One drive wheel of a floor robot hangs on this housing, which holds its gears and swings 22° about the motor's axis; the same piece must serve left and right, 200,000 a year. From that axis and the motor's face, a cover plate closes it 2 mm outboard, held by four 2.2 x 6.5 mm tapping screws, two 12 mm ahead and 12.6 mm above and below, two 62 mm behind and 17 mm above and below; gears 26.8 mm across turn on 2 x 18 mm pins 16.5 and 33 mm behind, reaching 12 and 16.5 mm outboard, and the 30.8 mm last gear turns with a 4 mm axle 51.5 mm behind and ends at 17.8 mm; two bushes, 4 x 8 x 4 mm, carry the axle, a fixed bearing of 8.3 mm bore, in a 1.8 mm wall, lies 20.7 to 22.5 mm outboard on the motor's axis, and the wheel's middle plane is at 29.5 mm, with a ring of 16.9 mm inner radius at its mouth, from 22 mm outward. The tyre carries 11 N, the axle's torque peaks at 0.25 N m, and hair and dust lie all round.

Everything lies on one line, from motor to axle, so the case is symmetrical about it and one mould serves both sides. It is moulded in ABS, gated on its rim, with 1.6 mm walls that follow the gears: 15 mm in radius at the motor and 18 mm at the axle.

The wheel's load decides the bearing. A boss reaches 31.5 mm outboard, into the wheel, and holds the outer bush from 27.5 to 31.5 mm. The wheel's middle plane passes through that bush, so the 11 N hardly bends the axle. The inner bush sits at the case's floor. Both seats are 7.92 mm, with a lead-in.

At the last mesh the teeth push with 0.25 N m / 15 mm = 17 N. The pins are pressed into bosses that end 0.2 mm short of the gears.

A hollow trunnion of 7.9 mm turns in the fixed bearing. Round the axle, a lip 4.5 mm high enters the wheel's ring with about 1.3 mm of gap, as a labyrinth against hair.

The model, in build123d:

```python
"""Gear case. Symmetric, so that it serves the left and the right wheel."""

import math
from build123d import *

CUT = Mode.SUBTRACT
SIDES = (1, -1)  # right, left
WALL, THIN = 2, 1.6
DRAFT, RIB_DRAFT = 1, 0.6
SMALL_PILOT = 1.75
MODULE = 0.5
PINION_TEETH, CLUSTER_TEETH, WHEEL_TEETH, BRUSH_TEETH = 14, 52, 60, 40
STAGE, WHEEL_STAGE, BRUSH_STAGE = (MODULE * (PINION_TEETH + z) / 2 for z in (CLUSTER_TEETH, WHEEL_TEETH, BRUSH_TEETH))
CLUSTER_Z = (4, 8.5)
GEAR_FACE = 3
PINION_FACE = 5
END_PLAY = 0.2
CASE_FLOOR, CASE_DEPTH = 18, 20
PIN_D = 2
PIN_LENGTH = 18
LEAD_IN = 0.4
LEAD_ANGLE = 35
ARM = 2 * STAGE + WHEEL_STAGE
CASE_SCREWS = [(x, side * y) for x, y in ((-12, 12.6), (ARM + 10.5, 17)) for side in SIDES]
CASE_R0 = 15
CASE_R1 = 18
TRUNNION_D = 8
BUSH_Z = (CASE_FLOOR, 27.5)


def polar(r, angle):
    return r * math.cos(math.radians(angle)), r * math.sin(math.radians(angle))


def slope(angle):
    return math.tan(math.radians(angle))


def belt(*circles):
    """The corners of a band laid anticlockwise round circles (x, y, radius)."""
    normals = [math.degrees(math.atan2(b[1] - a[1], b[0] - a[0]) - math.acos((a[2] - b[2]) / math.dist(a[:2], b[:2])))
               for a, b in zip(circles, circles[1:] + circles[:1])]
    corners = []
    for k, (x, y, r) in enumerate(circles):
        wrap = (normals[k] - normals[k - 1]) % 360
        parts = 1 + (wrap > 170)
        for part in range(parts):
            dx, dy = polar(r / math.cos(math.radians(wrap / parts / 2)), normals[k - 1] + wrap * (part + 0.5) / parts)
            corners.append((x + dx, y + dy, r))
    return corners


def headings(corners):
    """For each corner: its point, its radius, the way in, the way out and the turn between them."""
    points = [Vector(c[0], c[1]) for c in corners]
    for k, point in enumerate(points):
        come, go = (point - points[k - 1]).normalized(), (points[(k + 1) % len(points)] - point).normalized()
        yield point, corners[k][2] if len(corners[k]) > 2 else 0, come, go, math.atan2(come.cross(go).Z, come.dot(go))


def grown(corners, grow):
    """Corners (x, y) or (x, y, radius), offset outward."""
    hand, out = math.copysign(1, sum(turn for *_, turn in headings(corners))), []
    for point, r, come, go, turn in headings(corners):
        point += Vector(come.Y + go.Y, -come.X - go.X) * (hand * grow / (1 + come.dot(go)))
        out.append((point.X, point.Y, r and max(r + grow * math.copysign(1, turn * hand), 0.3)))
    return out


def outline(corners, z=0, grow=0):
    """A sketch at height z through rounded corners."""
    bends = []
    for point, r, come, go, turn in headings(grown(corners, grow)):
        point += Vector(0, 0, z)
        reach = r * math.tan(abs(turn) / 2)
        bends.append((point - come * reach, point + (go - come).normalized() * (r / math.cos(turn / 2) - r), point + go * reach))
    edges = []
    for (start, middle, end), following in zip(bends, bends[1:] + bends[:1]):
        if (end - start).length > 1e-6:
            edges.append(Edge.make_three_point_arc(start, middle, end))
        if (following[0] - end).length > 1e-6:
            edges.append(Edge.make_line(end, following[0]))
    return Face(Wire(edges))


def drafted(corners, z0, z1, grow=0, mode=Mode.ADD, draft=DRAFT):
    """An outline that has its size at z0 and widens toward z1 by the draft."""
    ends = [outline(corners, z0, grow), outline(corners, z1, grow + abs(z1 - z0) * slope(draft))]
    return add(loft(ends, ruled=True, mode=Mode.PRIVATE), mode=mode)


def posts(spots, d, z0, z1, mode=Mode.ADD, draft=RIB_DRAFT):
    """Round posts or cored holes that have the diameter d at z0 and widen toward z1 by the draft."""
    high = abs(z1 - z0)
    ends = [Plane((x, y, z0), x_dir=(1, 0, 0), z_dir=(0, 0, z1 - z0)) for x, y in spots]
    return add([Solid.make_cone(d / 2, d / 2 + high * slope(draft), high, end) if draft else Solid.make_cylinder(d / 2, high, end) for end in ends], mode=mode)


def holes(spots, d, z0, z1):
    """Straight holes: clearance holes, pin holes and seats."""
    return posts(spots, d, z0, z1, CUT, 0)


def pilots(spots, d, mouth, floor):
    """Cored holes for tapping screws, which have the diameter d halfway down."""
    return posts(spots, d - abs(mouth - floor) * slope(RIB_DRAFT), floor, mouth, CUT)


def lead_ins(spots, d, mouth, way):
    """Chamfers the mouths of holes that run from there up (1) or down (-1)."""
    return posts(spots, d, mouth + way * LEAD_IN, mouth, CUT, LEAD_ANGLE)


def turned(corners, start=0, arc=360, mode=Mode.ADD):
    """A section of (radius, z) corners revolved about z."""
    return add(revolve(Rot(Z=start) * (Plane.XZ * outline(corners)), Axis.Z, arc, mode=Mode.PRIVATE), mode=mode)


CENTRE = [(0, 0)]
GEAR_CASE = belt((0, 0, CASE_R0), (ARM, 0, CASE_R1))
WHEEL_TRAIN = [(0, 0), (STAGE, 0), (2 * STAGE, 0), (ARM, 0)]  # motor, two clusters, output


def ear(screw, toward, r):
    """The outline of a lug that reaches from a wall to a screw."""
    inner = Vector(screw) + (Vector(toward) - Vector(screw)).normalized() * 5
    return belt((*screw, r), (inner.X, inner.Y, r + 0.3))


def case_ears():
    return [ear(screw, (0, 0) if screw[0] < 0 else (ARM, 0), 2.5) for screw in CASE_SCREWS]


def case_room(corners, train):
    """Hollows a gear case and stands the bosses of its two pins in it."""
    drafted(corners, WALL, CASE_FLOOR, -THIN, CUT, -DRAFT)
    for pin, z in zip(train[1:3], CLUSTER_Z):
        top = z + GEAR_FACE + PINION_FACE + END_PLAY
        posts([pin], 4.6, top, CASE_FLOOR)
        holes([pin], PIN_D - 0.03, top, PIN_LENGTH + 1)
        lead_ins([pin], PIN_D - 0.03, top, 1)


axle, end = WHEEL_TRAIN[3:], BUSH_Z[1] + 4
with BuildPart() as case:
    drafted(GEAR_CASE, WALL, CASE_DEPTH, draft=-DRAFT)
    for lug in case_ears():
        drafted(lug, WALL, 8, draft=-DRAFT)
    case_room(GEAR_CASE, WHEEL_TRAIN)
    pilots(CASE_SCREWS, SMALL_PILOT, WALL, 8)
    posts(CENTRE, TRUNNION_D - 0.1, CASE_DEPTH + 4, CASE_DEPTH)
    posts(CENTRE, 4.4, CASE_DEPTH + 2.4, CASE_FLOOR, CUT)
    with Locations(*axle):
        turned([(14.2, CASE_DEPTH), (15.6, CASE_DEPTH), (15.5, CASE_DEPTH + 4.5), (14.3, CASE_DEPTH + 4.5)])  # labyrinth lip
    posts(axle, 11.6, end, CASE_DEPTH)
    posts(axle, 6.6, BUSH_Z[1], CASE_FLOOR, CUT)
    for floor, way in ((BUSH_Z[0] + 4, -1), (BUSH_Z[1], 1)):  # seats of two sintered bushes 4 x 8 x 4, each with a lead-in
        holes(axle, 7.92, floor, floor + 2.9 * way)
        posts(axle, 7.92, floor + 2.9 * way, floor + 4 * way, CUT, 15)

result = case.part
```
